This 15 mm long middle section of a dry, flat servo housing, 30 x 10 mm outside, joins a rear housing at Z = 0 (tongues 8.1 mm over their outsides, 1.2 mm long) and a gear housing at Z = 15 (8.4 mm high inside), with four 1.4 mm screws passing at 27 x 7 mm. On the mid-plane it holds, by X: at -7.6 a motor, 11.9 mm round and 9.9 over flats, face at Z 13.5, with a 4 mm boss and an M1.6 hole 4.5 mm outboard; at -2.65 and 2.45 bushes of 2.4 mm, from Z 13.55 and 11.3 to 14.3; at 7.85 a 6 x 2.5 mm bearing, flush in front. An 8.04 mm wheel turns at X -2.65 from Z 14.55; a 0.8 mm board, X -0.5 to 14, lies 1.1 mm below mid-plane to Z 6; a crosswise board ends at Z 6.9; stall loads the second bush's pin with 250 N, shared with its far end, and the bearing with 67 N; 10,000 a year.

Motor, pins and bearing must keep their distances, so one moulding in PA6-GF30 carries a seat for each. Every seat opens to the front or rear and draws along Z.

The 12.1 mm motor pocket is wider than the case is thick and would break through both broad faces. I make clean windows there, 7.6 mm wide. A deck closes the pocket; the motor's boss centres in it, and one screw clamps through 0.9 mm of plastic.

The bush seats are 2.38 mm and the bearing seat 5.97 mm, for press fits. The heavily loaded pin's bush sits 3 mm deep in a boss joined to the divider beside the motor. A 0.8 mm floor backs the bearing. The wheel turns in a well with 0.25 mm around it.

Grooves of 1.1 mm guide the board, and four rib ends stop the crosswise one. Spigots 1 mm high fit the gear housing with 0.02 mm a side through the thickness, and are free across it, where the pins locate.

The model, in CadQuery:

```python
"""Middle case. Origin at the rear seam; Z points to the front and Y down."""

from math import atan2, degrees, hypot, radians, tan
import cadquery as cq

case_w = 30
case_t = 10
axis_z = case_t / 2
rear_seam_y, front_seam_y = 10.5, 25.5
middle_l = front_seam_y - rear_seam_y
corner_r = 1
seam_chamfer = 0.08
side_draft, core_draft = 1, 0.55
window_w = 7.6
screw_dx = 27
screw_dz = 7
screw_hole_d = 1.55
screw_boss_d = 3.1
lead_in = 0.3
part_play = 0.03
inside_r = 0.3
gear_wall = 0.8
bay_wall = 0.9
side_wall = 1.4
spigot_h, spigot_x, spigot_play, spigot_end_play = 1, 9.8, 0.02, 0.15  # a side: close through the case's thickness, free across it, where the gear pins dowel it
rib_t, rib_h, rib_xs = 0.8, 0.9, (2.5, 10.2)
boss_wall = 0.9
boss_tie_w = 6
groove_w, groove_play = 1.1, 0.2
motor_x = -7.6
motor_d = 11.9
motor_face_y = 24
motor_boss_d = 4
motor_pocket_d, divider_t = motor_d + 0.2, 1.4
motor_hole_span = 9
motor_screw_x, motor_screw_y, motor_screw_hole_d, motor_screw_recess_d = motor_x - motor_hole_span / 2, 24.9, 1.7, 2.8
stage_pinions = (7, 8, 8, 9, 10)
stage_wheels = (26, 26, 26, 25, 26)
module = 0.3
shift = 0.5
tip_relief = 0.1
centres = [module * (pinion + wheel) / 2 for pinion, wheel in zip(stage_pinions, stage_wheels)]
small_pin_x = motor_x + centres[0]
main_pin_x = small_pin_x + centres[1]
output_x = main_pin_x + centres[4]
deck_floor_y = 24.8
wheel_gap = 0.25
lower_bearing_outside, lower_bearing_width = 6, 2.5
seat_press = 0.03
lower_bearing_y = front_seam_y - lower_bearing_width
bearing_floor_t, bearing_floor_hole_d = 0.8, 5
shaft_y = 21
bush_d = 2.4
bush_flange_d = 3
bush_press = 0.02
main_pin_y = 21.8
magnet_t = 1.5
air_gap = 0.8
holder_web_t = 0.5
magnet_y = shaft_y - holder_web_t - magnet_t
sensor_h = 0.8
board_t = 0.8
sensor_board_y = magnet_y - air_gap - sensor_h - board_t
main_board_xs = (-0.5, 14)
main_board_z = 3.5
groove_drop = axis_z - main_board_z - board_t / 2


def level(z):
    return cq.Workplane("XY", origin=(0, 0, z))


def rise(length):
    """What a core's draft adds to a side over this length."""
    return length * tan(radians(core_draft))


def strip(x0, x1, height, y=0, z=0):
    """A rectangle from x0 to x1 on the level z."""
    return level(z).moveTo((x0 + x1) / 2, y).rect(x1 - x0, height)


def case_blank():
    """The case's outside; its narrow sides lean in from the middle, where the slides part."""
    lean = case_t / 2 * tan(radians(side_draft))
    half = [(case_w / 2 - lean, -case_t / 2), (case_w / 2, 0), (case_w / 2 - lean, case_t / 2)]
    return (
        cq.Workplane("XY")
        .polyline(half + [(-x, -y) for x, y in half])
        .close()
        .extrude(middle_l)
        .edges("|Z and (not (<X or >X))")
        .fillet(corner_r)
        .faces("<Z or >Z")
        .edges()
        .chamfer(seam_chamfer)
    )


def motor_pocket(deep):
    """The motor's pocket from a seam, with its windows, and open to the two screw ways beside it."""
    pocket = level(0).moveTo(motor_x, 0).circle(motor_pocket_d / 2 + rise(deep) / 2).extrude(deep, taper=core_draft)
    way_w = screw_hole_d + 2 * rise(deep)
    for side in (-1, 1):
        dx, dy = -screw_dx / 2 - motor_x, side * screw_dz / 2
        way = (
            level(0)
            .center(motor_x + dx / 2, dy / 2)
            .slot2D(hypot(dx, dy) + way_w, way_w, degrees(atan2(dy, dx)))
            .extrude(deep, taper=core_draft)
        )
        pocket = pocket.union(way)
    return pocket.union(level(0).moveTo(motor_x, 0).rect(window_w, 2 * case_t).extrude(deep))


def bay_outline(corner):
    """The room for the boards at the rear seam."""
    end_x = case_w / 2 - side_wall
    return (
        cq.Sketch()
        .push([((motor_x + end_x) / 2, 0)])
        .rect(end_x - motor_x, case_t - 2 * bay_wall)
        .reset()
        .push([(motor_x, 0)])
        .circle(motor_pocket_d / 2 + divider_t, mode="s")
        .reset()
        .rarray(screw_dx, screw_dz, 2, 2)
        .circle(screw_boss_d / 2, mode="s")
        .reset()
        .vertices("<Y or >Y or >X")
        .fillet(corner)
        .reset()
    )


def gear_room_outline(less=0, less_at_ends=0):
    """The room for the gears at the front seam."""
    return (
        cq.Sketch()
        .rect(case_w - 2 * (side_wall + less_at_ends), case_t - 2 * (gear_wall + less))
        .rarray(screw_dx, screw_dz, 2, 2)
        .circle(screw_boss_d / 2 + less_at_ends, mode="s")
        .reset()
        .vertices("<Y or >Y or <X or >X")
        .fillet(inside_r)
        .reset()
    )


def groove_mouth(y):
    """The lead-in of the main board's grooves at a seam, to be subtracted."""
    (x0, x1), half = main_board_xs, groove_w / 2
    return (
        cq.Workplane("YZ", origin=(x0 - groove_play / 2, 0, 0))
        .polyline([(y - half - lead_in, 0), (y + half + lead_in, 0), (y + half - lead_in / 2, 3 * lead_in), (y - half + lead_in / 2, 3 * lead_in)])
        .close()
        .extrude(x1 - x0 + groove_play)
    )


def seat(d, deep, chamfer_size=lead_in):
    """A round seat with its lead-in, from z = 0 upward, to be subtracted."""
    return (
        cq.Workplane("XZ")
        .polyline([(0, 0), (d / 2 + chamfer_size / 2, 0), (d / 2, chamfer_size), (d / 2, deep), (0, deep)])
        .close()
        .revolve(360, (0, 0), (0, 1))
    )


def seat_down(d, deep, chamfer_size=lead_in):
    """The same seat, from z = 0 downward."""
    return seat(d, deep, chamfer_size).rotate((0, 0, 0), (1, 0, 0), 180)


def tip_d(teeth, x):
    return module * (teeth + 2 + 2 * x - 2 * tip_relief)


def wheel_tip_d(k):
    return tip_d(stage_wheels[k], -shift)


deck = motor_face_y - rear_seam_y
shoulder, floor, pad = (y - rear_seam_y for y in (sensor_board_y + board_t, deck_floor_y, lower_bearing_y - bearing_floor_t))

case = case_blank().cut(motor_pocket(deck))

# Board bay, its grooves, and four ribs whose ends carry the sensor board
case = case.cut(level(0).placeSketch(bay_outline(inside_r)).extrude(deck, taper=core_draft))
grooves = strip(main_board_xs[0] - groove_play, main_board_xs[1] + groove_play, groove_w, groove_drop)
case = case.cut(grooves.extrude(sensor_board_y - rear_seam_y, taper=core_draft))
case = case.cut(groove_mouth(groove_drop))
ribs = (
    level(deck)
    .pushPoints([(x, side * (case_t / 2 - bay_wall - rib_h / 4)) for x in rib_xs for side in (-1, 1)])
    .rect(rib_t, 1.5 * rib_h)
    .extrude(-(deck - shoulder), taper=core_draft)
)
case = case.union(ribs)

# Spigots that locate the gear case
spigot_end_x = motor_screw_x + motor_screw_hole_d / 4
spigot_outline = (
    gear_room_outline(spigot_play, spigot_end_play)
    .rect(2 * spigot_x, case_t, mode="s")
    .push([((spigot_end_x - case_w / 2) / 2, 0)])
    .rect(spigot_end_x + case_w / 2, case_t, mode="s")
    .reset()
)
case = case.union(level(middle_l).placeSketch(spigot_outline).extrude(spigot_h))
spigot_chamfers = (
    cq.Workplane("YZ")
    .pushPoints([(side * (case_t / 2 - gear_wall - spigot_play), middle_l + spigot_h) for side in (-1, 1)])
    .polygon(4, 2 * lead_in)
    .extrude(case_w / 2, both=True)
)
case = case.cut(spigot_chamfers)

# Pad under the lower bearing and the main pin, joined to the divider and both broad walls
bearing_pad = (
    strip(main_board_xs[0], output_x, bush_d + 2 * boss_wall, z=pad)
    .extrude(deck - pad)
    .moveTo(output_x, 0)
    .circle(lower_bearing_outside / 2 + boss_wall)
    .extrude(deck - pad)
    .moveTo(output_x, 0)
    .rect(boss_tie_w, case_t - bay_wall)
    .extrude(deck - pad)
)
case = case.union(bearing_pad)

# Boss under the pad for the main pin's long bush, joined to the divider
boss_r = bush_d / 2 + boss_wall
bush_boss = (
    level(pad)
    .moveTo(main_board_xs[0], -boss_r)
    .lineTo(main_pin_x, -boss_r)
    .threePointArc((main_pin_x + boss_r, 0), (main_pin_x, boss_r))
    .lineTo(main_board_xs[0], boss_r)
    .close()
    .extrude(-(lower_bearing_y - main_pin_y), taper=core_draft)
)
case = case.union(bush_boss)

# Well for the first wheel, and the seats in the deck
well = (
    level(floor)
    .moveTo(small_pin_x, 0)
    .circle(wheel_tip_d(0) / 2 + wheel_gap)
    .extrude(middle_l - floor)
    .moveTo((small_pin_x + main_pin_x) / 2, 0)
    .rect(main_pin_x - small_pin_x, bush_flange_d)
    .extrude(middle_l - floor)
    .moveTo(main_pin_x, 0)
    .circle(bush_flange_d / 2)
    .extrude(middle_l - floor)
)
case = case.cut(well)
for x, y in ((small_pin_x, motor_face_y), (main_pin_x, main_pin_y)):
    case = case.cut(seat_down(bush_d - bush_press, deck_floor_y - y, lead_in / 2).translate((x, 0, floor)))
case = case.cut(seat_down(lower_bearing_outside - seat_press, lower_bearing_width).translate((output_x, 0, middle_l)))
case = case.cut(level(pad).moveTo(output_x, 0).circle(bearing_floor_hole_d / 2).extrude(middle_l - pad))
case = case.cut(level(middle_l).moveTo(output_x, 0).circle(lower_bearing_outside / 2 + lead_in).extrude(spigot_h))

# The motor's boss centres it, and one screw clocks and clamps it
case = case.cut(seat(motor_boss_d + part_play, middle_l - deck, lead_in / 2).translate((motor_x, 0, deck)))
case = (
    case.copyWorkplane(level(middle_l + spigot_h))
    .pushPoints([(motor_screw_x, 0)])
    .cboreHole(motor_screw_hole_d, motor_screw_recess_d, front_seam_y + spigot_h - motor_screw_y, middle_l + spigot_h - deck)
)
screw_ways = level(0).rarray(screw_dx, screw_dz, 2, 2)
case = case.cut(screw_ways.circle(screw_hole_d / 2 + rise(deck)).extrude(deck, taper=core_draft))
case = case.cut(level(0).rarray(screw_dx, screw_dz, 2, 2).circle(screw_hole_d / 2).extrude(middle_l))

result = case
```
